Operators of this press brake stand right against its bed, lean on it and work a pedal. The bed is a bare steel plate with the table's edge jutting out above. Cover its upper front with something smooth that a leg meets before it meets the table, and leave some room for the knees lower down.

Sizes count from the floor and forward from the bend line:

- Bed: front face at 25.4, 1,400 long.
- Table: underside at 819 high, front face at 62.
- Type plate on the bed: upper edge at 494 high; it must stay readable.
- Two end plates of 1.9 mm sheet, another part, lie on the bed's ends and carry the cover. Their inner faces are 1,400 apart.

The load is a person leaning anywhere along the length. The hall is heated, with grinding dust. One per machine, 60 a year.

Folded sheet suits a long, plain cover at 60 a year, as it needs no tool of its own. I use 1.9 mm DC01, laser cut and bent three times, the same thickness as the end plates that are welded to it. It is powder coated together with them.

The face stands 78 mm ahead of the bend line, 16 mm beyond the table, so a leg touches sheet and not the table's corner. The lowest 116 mm slope back by 20 mm for the knees.

A flat sheet 1,400 long would give under a person's weight. The top and bottom edges are therefore folded in toward the bed and end 0.5 mm short of it. When someone leans on the cover, these edges come to rest on the bed, which then backs the sheet along its whole length.

The cover reaches from 507 to 818 mm above the floor: 1 mm below the table, and 13 mm above the type plate.

The part in OpenSCAD (millimetres):

```openscad
// Apron. x runs along the bed from its middle, y to the rear from the bend line (so forward is negative),
// z up from the cover's lower edge, which lies 507 above the floor.

$fn = 96;

SKIN = 1.9;
BED_L = 1400;
BED_T = 50.8;
APRON_Y = -78;
APRON_Z0 = 507;
APRON_KNEE = 623;
APRON_Z1 = 818;
APRON_TUCK = 20;

APRON_END = -BED_T / 2 - 0.5;   // free edges of both flanges
APRON_H = APRON_Z1 - APRON_Z0;
BEND = SKIN;                    // inside bend radius
RUNOUT = 10;                    // flanges run past their free edges, then are trimmed
eps = 0.01;

// Outer face of the sheet, closed on the open side beyond the free edges
APRON_LINE = [
    [APRON_END + RUNOUT, APRON_H],
    [APRON_Y, APRON_H],
    [APRON_Y, APRON_KNEE - APRON_Z0],
    [APRON_Y + APRON_TUCK, 0],
    [APRON_END + RUNOUT, 0]
];

// The section of a folded sheet, the metal inside the line; both faces of a bend share one centre.
module folded(points, t, radius) {
    difference() {
        offset(r = radius + t) offset(delta = -radius - t) polygon(points);
        offset(r = radius) offset(delta = -radius - t) polygon(points);
    }
}

module apron_section() {
    difference() {
        folded(APRON_LINE, SKIN, BEND);
        translate([APRON_END, -eps])
            square([RUNOUT + eps, APRON_H + 2 * eps]);
    }
}

rotate([90, 0, 90])
    linear_extrude(height = BED_L, center = true)
        apron_section();
```
